This part holds stator and rear shaft bearing in a robot's elbow joint, with brake and electronics on its back, 77 mm from the output face. A bearing plate ends at 36 mm with an 85 × 2 mm spigot; the housing's 110 mm bore has a ledge at 40 mm, open to 93 mm, with twelve M4 screws and a 3 mm dowel (15°) on a 102 mm circle; the 85 mm stator spans 48 to 64 mm plus 4.5 mm windings, and the 37 × 4 mm bearing and its 1.2 mm spring start at 70 mm. The back takes M3 threads at radius 40 (60°, 180°, 300°), 42.25 (0°), 34 and ±9.5 sideways (120°), 31 and ±23 sideways (240°), an 8 mm pin guide at 30.3 (120°) and the motor's leads (240°); it bears 2.7 N m from the stator, 83 N at the pin, and heat, and between plate and ledge it passes the joint's torque, 265 N m at worst, from the gear to the housing; 600 a year.

Heat and alignment decide this part. Aluminium 6061 leads the heat of stator and drive into the housing, and every main surface is round, so it is turned.

A flange 4 mm thick and 109.8 mm across is clamped between plate and ledge. Friction on its faces carries the joint's torque: 265 N m at a radius of 51 mm is 5.2 kN, which at a friction of 0.15 takes 2.9 kN of clamping from each of the twelve screws; an M4 of class 10.9 gives about 6 kN. It has 0.1 mm of play in the housing, because the plate's spigot does the centring, in the same 85 mm bore that holds the stator. That bore and the 37 mm bearing seat are turned in one chucking, which keeps the rotor central.

The can is 90 mm outside: 2.5 mm of wall round the stator, and 1.5 mm clear of the ledge. A step at 64 mm stops the stator. The back wall is 7 mm thick, enough for the bearing, its spring and a 1.8 mm lip behind them, and for the M3 threads and the pin guide. A 10 mm slot at 240° lets the motor's leads out at the rim, clear of the brake.

The model, in CadQuery:

```python
"""Elbow motor carrier."""

from math import hypot
import cadquery as cq

EDGE = 0.3  # lead-in chamfer of turned pieces
BEARING_FIT = 0.01
PITCH = {3: 0.5, 4: 0.7, 5: 0.8, 6: 1, 8: 1.25}
CLEAR = {3: 3.4, 4: 4.5, 5: 5.5, 6: 6.6, 8: 9}
CLOCK_HOLE = 3.2

# Main spindle
catch = 60
front_bearing = (6707, 35, 44, 5)  # bearing: number, bore, outside, width
back_bearing = (6706, 30, 37, 4)
pillar_pcd = 80
lead_slot = 10
solenoid_r = catch / 2 + 2
pin_r = catch / 2 + 0.3  # an arm's flank meets the pin at its full width

GEAR_SCREWS = 12
PLATE = 4
SEAL_WIDTH = 4
PLATE_WEB = 1.5
BACK_WALL = 7
SPRING_ROOM = 1.2
CARRIER_PLAY = 0.2
SOLENOID_EAR = (2, 9.5)
GUIDE = 8
HEAT_X = 31
HEAT_SCREWS = 46
PILLAR_THREAD = 6
POST_D = 5.5
PILLAR_ANGLES, BRAKE_BAY, MOTOR_BAY = (60, 180, 300), 120, 240

# Elbow
gear = 110
gear_pcd = 102
gear_screw = (4, 35)  # thread, length
gear_z = 32
stator = 85
stack = 16
end_turn = 4.5

ledge_z = gear_z + 2 * PLATE
bearing_z = gear_z + SEAL_WIDTH + PLATE_WEB
rotor_z = bearing_z + front_bearing[3]
stack_z = rotor_z + 1 + end_turn
wall_z = stack_z + stack + end_turn + 1.5
back_z = wall_z + BACK_WALL
carrier = stator + 5
lead_r = (stator - lead_slot) / 2 - 1
post_r = (carrier - POST_D) / 2


def eased(loop):
    """A half section, (diameter, z) counter-clockwise, with a lead-in on each square outer corner."""
    out = []
    for before, here, after in zip(loop[-1:] + loop[:-1], loop, loop[1:] + loop[:1]):
        a = ((here[0] - before[0]) / 2, here[1] - before[1])
        b = ((after[0] - here[0]) / 2, after[1] - here[1])
        la, lb = hypot(*a), hypot(*b)
        if a[0] * b[1] - a[1] * b[0] > 0.999 * la * lb and min(la, lb) > 2.6 * EDGE:
            out += [(here[0] - 2 * EDGE * a[0] / la, here[1] - EDGE * a[1] / la),
                    (here[0] + 2 * EDGE * b[0] / lb, here[1] + EDGE * b[1] / lb)]
        else:
            out.append(here)
    return out


def turned(loop):
    points = [(d / 2, z) for d, z in loop]
    return cq.Workplane("XZ").polyline(points).close().revolve(360, (0, 0), (0, 1))


def tapped(size, thread):
    """A blind tapped hole that runs down from the origin."""
    core, deep = size - PITCH[size], thread + 3 * PITCH[size]
    return turned([(0, -deep - 0.3 * core), (core, -deep), (core, -thread), (size, -thread), (size, EDGE), (0, EDGE)])


def carrier_loop():
    front, stop = gear_z + PLATE, stack_z + stack
    _, bore, outside, width = back_bearing
    lip, floor = round(bore + (outside - bore) / 3, 1) + 1, wall_z + width + SPRING_ROOM
    return eased([(stator, front), (gear - CARRIER_PLAY, front), (gear - CARRIER_PLAY, ledge_z), (carrier, ledge_z),
                  (carrier, back_z), (lip, back_z), (lip, floor), (outside + BEARING_FIT, floor),
                  (outside + BEARING_FIT, wall_z), (stator - 2, wall_z), (stator - 2, stop), (stator, stop)])


ledge = cq.Workplane("XY", origin=(0, 0, ledge_z))
back = cq.Workplane("XY", origin=(0, 0, back_z))
brake_bay = back.transformed(rotate=(0, 0, BRAKE_BAY))
motor_bay = back.transformed(rotate=(0, 0, MOTOR_BAY))

part = turned(carrier_loop())

# Clocks motor carrier and bearing plate in the housing.
part = (
    part.copyWorkplane(ledge)
    .polarArray(gear_pcd / 2, 0, 360, GEAR_SCREWS)
    .hole(CLEAR[gear_screw[0]], PLATE)
    .polarArray(gear_pcd / 2, 180 / GEAR_SCREWS, 360, 1)
    .hole(CLOCK_HOLE, PLATE)
)

part = (
    part.copyWorkplane(back)
    .polarArray(pillar_pcd / 2, PILLAR_ANGLES[0], 360, len(PILLAR_ANGLES))
    .hole(3, BACK_WALL)
)
part = part.cut(tapped(3, PILLAR_THREAD).translate((post_r, 0, back_z)))

part = (
    part.copyWorkplane(brake_bay)
    .pushPoints([(solenoid_r + SOLENOID_EAR[0], side * SOLENOID_EAR[1]) for side in (1, -1)])
    .hole(3, BACK_WALL)
    .pushPoints([(pin_r, 0)])
    .hole(GUIDE, BACK_WALL)
)

part = (
    part.copyWorkplane(motor_bay)
    .pushPoints([(HEAT_X, side * HEAT_SCREWS / 2) for side in (1, -1)])
    .hole(3, BACK_WALL)
)

# the motor's leads leave at the rim, clear of the brake's catch
leads = (
    cq.Workplane(motor_bay.plane)
    .center(lead_r + 10, 0)
    .slot2D(20 + lead_slot, lead_slot)
    .extrude(-BACK_WALL - 0.5)
)

result = part.cut(leads)
```
